A small camera must look straight down at a robot's table from the side of an overhead beam. The beam's vertical face has a slot for M5 nuts, 10 mm above its lower edge, and a bundle of leads passes 18 mm above that slot at the camera's middle, sloping down to 13 mm at 26 mm to either side. The camera is 38 mm square and weighs 25 g; it is fixed from above by two M3 threads, 28 mm apart and parallel to the beam, and its body must clear the beam. The rig stands indoors and shakes gently as the robot moves. One is needed a year.

The load is 25 g, so stiffness and a true right angle matter more than strength. A single PETG print gives both without a bend or a joint.

The bracket is an L. A shelf 52 mm wide, 52 mm long and 4 mm thick carries the camera underneath. A 4 mm wall, 24 mm high over all, lies on the beam. Its two 5.5 mm holes are 24 mm apart and 14 mm up, so the wall ends 10 mm above the slot, below the leads.

The camera's two 3.4 mm holes are 31 mm from the beam, which leaves 12 mm beside its body. A 3 mm gusset at each side ties shelf to wall and stops the shelf from nodding.

It prints with the shelf on the bed. The face that sets the camera's aim is then the flattest one, and the gussets need no supports.

CAD program (OpenSCAD, mm):

```openscad
// Camera bracket. The origin is the middle of the lower edge of the face that lies on the beam, 4 mm below the beam's own lower edge.
// x runs along the beam, y away from it and z up.

$fn = 96;

CELL = 20;
M3_CLEAR = 3.4;
M5_CLEAR = 5.5;
CAMERA_HOLES = [[-14, 0], [14, 0]];
PERCH_T = 4;
PERCH_W = 52;
PERCH_H = 24;
PERCH_REACH = 52;
PERCH_SCREW_X = 12;
PERCH_CAMERA = 31;
CORNER_R = 4;
RIB_T = 3;
eps = 0.01;

w = PERCH_W / 2;

module plate() {
    linear_extrude(PERCH_T)
        hull() {
            translate([-w, 0])
                square([PERCH_W, PERCH_REACH - CORNER_R]);
            for (x = [-w + CORNER_R, w - CORNER_R])
                translate([x, PERCH_REACH - CORNER_R])
                    circle(CORNER_R);
        }
}

// A side rib, its profile running into the plate and the wall.
module rib() {
    rotate([90, 0, 90])
        linear_extrude(RIB_T)
            polygon([
                [0, 0], [PERCH_H, 0], [PERCH_H, PERCH_T],
                [PERCH_T, PERCH_H], [0, PERCH_H]
            ]);
}

module perch() {
    difference() {
        union() {
            plate();
            translate([-w, 0, 0])
                cube([PERCH_W, PERCH_T, PERCH_H]);
            for (x = [-w, w - RIB_T])
                translate([x, 0, 0])
                    rib();
        }
        for (x = [-PERCH_SCREW_X, PERCH_SCREW_X])
            translate([x, -eps, PERCH_H - CELL / 2])
                rotate([-90, 0, 0])
                    cylinder(d = M5_CLEAR, h = PERCH_T + 2 * eps);
        for (p = CAMERA_HOLES)
            translate([p[0], PERCH_CAMERA + p[1], -eps])
                cylinder(d = M3_CLEAR, h = PERCH_T + 2 * eps);
    }
}

perch();
```
